Two connectors on each motor need a seal under their flanges. We want one design for both, so 20,000 a year.

Take the connector's centre as datum.
- Flange: 38.1 mm square, with four M3 screws on a 29.4 mm square. A round tail of 25.4 mm diameter passes down through the joint.
- First seat: flat, narrowing from 40.7 to 39.3 mm in width, with a 27 mm round hole.
- Second seat: flat, 40 mm square, over an open well 33 mm square whose corners are filled by screw bosses. Beside each boss a flute cuts into the seat's edge, to 18.7 mm from the centre line.
- Both flanges are screwed down until they stand 0.8 mm off the seat.

The joint must keep out dust and water jets, with some oil about, at up to 95 °C.

A flat ring of nitrile rubber stands the oil and can be cut from sheet on a steel-rule die, which costs little enough for so simple a part.

The sheet is 1 mm thick. Drawn down to 0.8 mm it is squeezed by a fifth.

The square well is the harder seat. Its opening reaches 16.5 mm from the centre and the flange 19.05 mm, so 2.55 mm of rubber is pressed along each side. To use all of that the outline is 39 mm square, 0.45 mm past the flange on every side, so a slightly shifted gasket still fills the joint. This outline overhangs the seats only at the four flutes, by up to 0.8 mm, where the solid screw bosses lie behind the joint.

The centre hole is 26 mm, 0.3 mm clear of the tail all round. Four 3.2 mm holes pass the M3 screws, which also hold the gasket in place during assembly.

The model, in build123d:

```python
"""Receptacle gasket."""

from build123d import *

GASKET_T = 1
SHELL_FLANGE = 38.1
SHELL_HOLES = 29.4
SHELL_TAIL = (25.4, 7)
SHELL_SCREWS = [(x * SHELL_HOLES / 2, y * SHELL_HOLES / 2) for x in (-1, 1) for y in (-1, 1)]

with BuildPart() as gasket:
    with BuildSketch():
        RectangleRounded(SHELL_FLANGE + 0.9, SHELL_FLANGE + 0.9, 4)
        Circle(SHELL_TAIL[0] / 2 + 0.3, mode=Mode.SUBTRACT)
        with Locations(SHELL_SCREWS):
            Circle(1.6, mode=Mode.SUBTRACT)
    extrude(amount=GASKET_T)

result = gasket.part
```
